In a small steam engine, the crankshaft is located endways against its rear ball bearing. This part keeps the crank web and the bearing apart.

- Shaft: 3.98 mm diameter, turning with the part at up to 1,500 rpm.
- Distance from web face to the bearing's inner ring: 7.9 mm.
- Inner ring: 4 mm bore, 6.9 mm outside. The rubber seal starts just beyond it and must not be touched.
- The bearing housing has an 11 mm opening round the shaft on this side.
- Load: light end thrust only; no torque.
- Condensate and oil may reach it.
- 50 a year.

At the bearing, the part may touch the inner ring but not the seal. A 6 mm outside diameter stays about 0.4 mm inside the ring's edge, even with the play in the bore.

The bore is 4.1 mm, a stock drill size. It slides over the 3.98 mm shaft with 0.12 mm of play; the shaft needs no closer fit here, since only the end faces locate anything. That leaves a wall of 0.95 mm, ample for a light end thrust.

The length is the one size that matters: 7.9 mm, faced after parting off so that both ends are square. Free-machining brass C360 turns cleanly and does not rust in the wet.

CAD program (FreeCAD, mm):

```python
"""Spacer."""

import FreeCAD as App
import Part
from FreeCAD import Vector

FLOAT = 0.2  # side play of the connecting rod between the crank webs
BEARING_W = 5
BLOCK_T = 6
BLOCK_YS = (-29.5, 17)
WEB_T = 5
SPACER_D = 6
SPACER_BORE = 4.1
CONROD_T = 4
WEB_GAP = CONROD_T + FLOAT
WEB_Y = WEB_GAP / 2 + WEB_T
SPACER_L = BLOCK_YS[1] + BLOCK_T / 2 - BEARING_W - WEB_Y

body = Part.makeCylinder(SPACER_D / 2, SPACER_L)
bore = Part.makeCylinder(SPACER_BORE / 2, SPACER_L + 2, Vector(0, 0, -1))

result = body.cut(bore)
Part.show(result)
```
